Behind a starter button, this piece holds two soldered studs, guides the button and backs its return spring; 100,000 a year, in a damp housing. From the middle of the button's opening, counted inward, the moving contact's rear face rests at 4.5 mm and travels 2.2 mm to stud heads 0.5 mm thick, 5.6 mm to each side; the studs have 1.5 mm shanks, a 1.2 mm grip, and tails 2.3 mm across. The spring, 4.6 mm in diameter, reaches from 4.5 to 9.9 mm; the button's 2.4 mm square post ends at 12 mm; and its two end legs, 3 mm wide and 1 mm thick, hook outward by 0.5 mm at 8.8 mm. A housing post for a 2.6 mm screw ends 4.4 mm left, 2.9 mm down and 14.3 mm in, and a 38 mm round space about the handlebar, its axis 23.6 mm up, 19.1 mm in and turned 8° to the opening, must stay free beyond 8.3 mm right. A thumb's 100 N lands on the studs. Three ribs of the housing back the piece 8.8 mm in: one beyond 13.7 mm left, one from 6 to 4.2 mm left that stays below 3.1 mm down, and one from 7.9 to 9.6 mm right. The housing's front wall is 2.2 mm thick.

The neighbours fix the wall that carries the studs: its front at 4.5 + 2.2 + 0.5 = 7.2 mm, its back at 8.8 mm where the legs hook, so 1.6 mm thick. It is phenolic, because the studs are soldered and take the thumb's force while they may be warm. The housing's three ribs bear on its back and take that force. The foot alone would see 6 × 100 × 2.2 / (5.8 × 1.4²) = 116 MPa in bending, and phenolic breaks at about 70 MPa.

The stud heads stand on the front. The tails lie in wells 0.4 mm deep at the back, which leaves the 1.2 mm grip.

A cup behind the wall holds the spring, with its floor at 9.9 mm. A 2.65 mm square hole in that floor guides the post all round. Slots at the ends let the legs through, with room to spring inward.

A 1.2 mm roof reaches forward over the contacts and sheds drips. One foot, 1.4 mm thick, takes the screw. The top right corner is trimmed for the space round the bar. The mould's front half forms the cup, and a slide carries the pin for the foot's hole.

The part in OpenSCAD (millimetres):

```openscad
/*
Starter case. Terminal wall, spring cup and foot

The origin is the middle of the button's opening; x points right, y down and z inward.
*/

$fn = 96;
eps = 0.01;

WALL = 2.2;
FINE_DRAFT = 0.5;
PLAY = 0.2;  // on each side of a moulded piece that slides
DRUM_ROOM = 38;  // for the throttle tube's cable drum, 36 across and 7 wide
// the housing's rib beside the drum: its place along the bar, from the housing's right end, and its thickness
PARTITION_X = -10.7;
PARTITION_T = 1.3;
DEPTH = 22.3;
SWEEP = 8;
SET_BACK = 5.3;
SCREW_HOLE = 2.9;
LUGS = [-14.3, -4.4];
LUG_DEPTH = 14.3;
STUD_H = 0.5;
STUD_PROUD = 0.1;
STUD_HOLE = 1.6;
TAIL_D = 2.3;
BOARD_T = 1.6;
STUD_SINK = STUD_H - STUD_PROUD;
STUD_GRIP = BOARD_T - STUD_SINK;
RETURN_SPRING_OUTER = 4.6;
RETURN_SPRING_FITTED_LENGTH = 5.4;
START_AT = [-17.5, 23.6, SET_BACK + 0.4];
STROKE = 2.2;
BUTTON = [[-12.3, -3.6], [11.2, -5.3], [12.3, 5.1], [-11.6, 4.4]];
BUTTON_BACK = 2.6;
POST_W = 2.4;
LEG_W = 3;
LEG_T = 1;
LEG_BARB = 0.5;
CONTACT_T = 1.5;
START_STUD_X = 5.6;
FULCRUM = BUTTON_BACK + 0.4;  // the contact rocks on a rib, and so lands on both studs
START_WALL = FULCRUM + CONTACT_T + STROKE + STUD_H;
START_BACK = START_WALL + BOARD_T;
CUP_FLOOR = FULCRUM + CONTACT_T + RETURN_SPRING_FITTED_LENGTH;
START_L = 30.4;
START_ROOF = -6.8;
START_THIN = 1.2;
FOOT = [1.5, 2.9];

cup = RETURN_SPRING_OUTER + 0.4;
roof_t = START_THIN + 0.1;

length = LUG_DEPTH - START_BACK;
thick = FOOT[1] - FOOT[0];
width = 5.8;
lean = length * tan(FINE_DRAFT);

studs = [-START_STUD_X, START_STUD_X];

// a block and a cylinder that narrow upward by the draft
module drafted_block(x, y, h) {
    inset = 2 * h * tan(FINE_DRAFT);
    linear_extrude(height = h, scale = [(x - inset) / x, (y - inset) / y])
        square([x, y], center = true);
}

module drafted_cylinder(r, h) {
    cylinder(r1 = r, r2 = r - h * tan(FINE_DRAFT), h = h);
}

// The drum's room, seen from the frame of the starter.
module drum_room() {
    start = -WALL - 0.35;
    end = PARTITION_X + PARTITION_T / 2 + PLAY;
    translate(-START_AT)
        rotate([90, 0, 0])
        rotate([0, 0, -SWEEP])
        translate([end, DEPTH, 0])
        rotate([0, 90, 0])
        cylinder(d = DRUM_ROOM, h = start - end, $fn = 360);
}

// for the button's legs, with room to spring inward
module slots() {
    translate([0, 0, START_WALL - eps])
        linear_extrude(height = BOARD_T + 2 * eps)
        intersection() {
            difference() {
                offset(r = 0.15) polygon(BUTTON);
                offset(delta = -LEG_T - LEG_BARB) polygon(BUTTON);
            }
            square([40, LEG_W + 2 * PLAY], center = true);
        }
}

module terminal_wall() {
    translate([0, (START_ROOF + 5.3) / 2, START_WALL])
        linear_extrude(height = BOARD_T)
        offset(r = 0.5) offset(delta = -0.5)
        square([START_L, 5.3 - START_ROOF], center = true);
}

// a roof over the contacts
module roof() {
    translate([0, START_ROOF + roof_t / 2, START_WALL + eps])
        mirror([0, 0, 1])
        drafted_block(START_L - 2, roof_t, START_WALL - WALL - 0.15 + eps);
}

module spring_cup() {
    translate([0, 0, START_BACK - eps])
        drafted_cylinder(cup / 2 + START_THIN, CUP_FLOOR + START_THIN - START_BACK + eps);
}

// A tab for a 2.6 mm screw
module foot() {
    translate([LUGS[1], FOOT[1] - thick / 2, START_BACK - eps])
        drafted_block(width + 2 * lean, thick + 2 * lean, length + 3 + eps);
}

difference() {
    union() {
        terminal_wall();
        roof();
        spring_cup();
        foot();
    }

    translate([LUGS[1], FOOT[1] + 0.5, LUG_DEPTH])
        rotate([90, 0, 0])
        cylinder(d = SCREW_HOLE, h = thick + 1);

    translate([0, 0, START_WALL - eps])
        drafted_cylinder(cup / 2, CUP_FLOOR - START_WALL + eps);

    // it guides the post all round
    translate([0, 0, CUP_FLOOR - eps])
        linear_extrude(height = START_THIN + 2 * eps)
        square(POST_W + 0.25, center = true);

    slots();
    drum_room();

    // the heads stand on the wall; the tails lie in wells
    for (x = studs) {
        translate([x, 0, START_WALL - eps])
            cylinder(d = STUD_HOLE, h = BOARD_T + 2 * eps);
        translate([x, 0, START_WALL + STUD_GRIP])
            cylinder(d = TAIL_D + 0.5, h = STUD_SINK + eps);
    }
}
```
